Design the inner length of a drone's arm, from the body to the folding joint. Distances are from the craft's centre, along the arm.

- Two split clamps, 20 mm long and bored 50 mm, squeeze it at 200 and 345. An M5 screw enters from above and one from below at 200, to dowel it.
- The joint's socket, bored 50.3 mm, covers it from 449 to 524 and is bonded on. Two M5 set screws enter level, from both sides, at 464.
- Two 8 mm power leads and a 4 mm signal lead run inside. A plastic bush, glued 10 mm deep into the tube's inner end, keeps them off the sawn edge; it must stay clear of the inner clamp.

The rotor at 1,142 lifts with up to 540 N. The squeeze of the outer clamp adds stress just where the bending peaks. A damaged arm must slide out of the slackened clamps. Four a craft, 400 a year.

Clamps and socket call for a straight 50 mm tube, so only wall, length and holes are open. At the outer clamp's edge, 355 mm out, the bending is 540 x 0.787 = 425 N m. A 3 mm wall sees 87 MPa, a 2 mm wall 122 MPa before the squeeze is added. I take 50 x 3 drawn tube in 6061-T6; its 44 mm bore passes the leads easily.

It is sawn to 349 mm, from the socket's seat to 15 mm past the inner clamp.

The 5.1 mm dowel holes are at top and bottom, which is harmless at the inner clamp because the bending has run out there. At the socket it is still 366 N m, so those holes lie level, on the neutral line for lift.

CAD program (build123d, mm):

```python
"""Arm stub. x runs outward from its inner end, which lies 175 mm from the craft's centre; z is up."""

from build123d import *

UP = (Align.CENTER, Align.CENTER, Align.MIN)
TUBE_D = 50
STUB_WALL = 3  # the stubs bear the root clamps' squeeze on top of the arm's greatest bending
ROOT_CLAMP_RS = (200, 345)
STUB_R = 175
FOLD_R = 550
INNER_SEAT = -26
INNER_SCREW = -86
STUB_L = FOLD_R + INNER_SEAT - STUB_R
STUB_HOLES = [(ROOT_CLAMP_RS[0] - STUB_R, 5.1, (0, 0, s)) for s in (-1, 1)] + [(FOLD_R + INNER_SCREW - STUB_R, 5.1, (0, s, 0)) for s in (-1, 1)]
d = TUBE_D
wall = STUB_WALL
length = STUB_L
holes = STUB_HOLES

with BuildPart() as tube:
    with BuildSketch(Plane.YZ):
        Circle(d / 2)
        Circle(d / 2 - wall, mode=Mode.SUBTRACT)
    extrude(amount=length)
    for x, hole, way in holes:
        with Locations(Plane((x, 0, 0), z_dir=way)):
            Cylinder(hole / 2, d, align=UP, mode=Mode.SUBTRACT)

result = tube.part
```
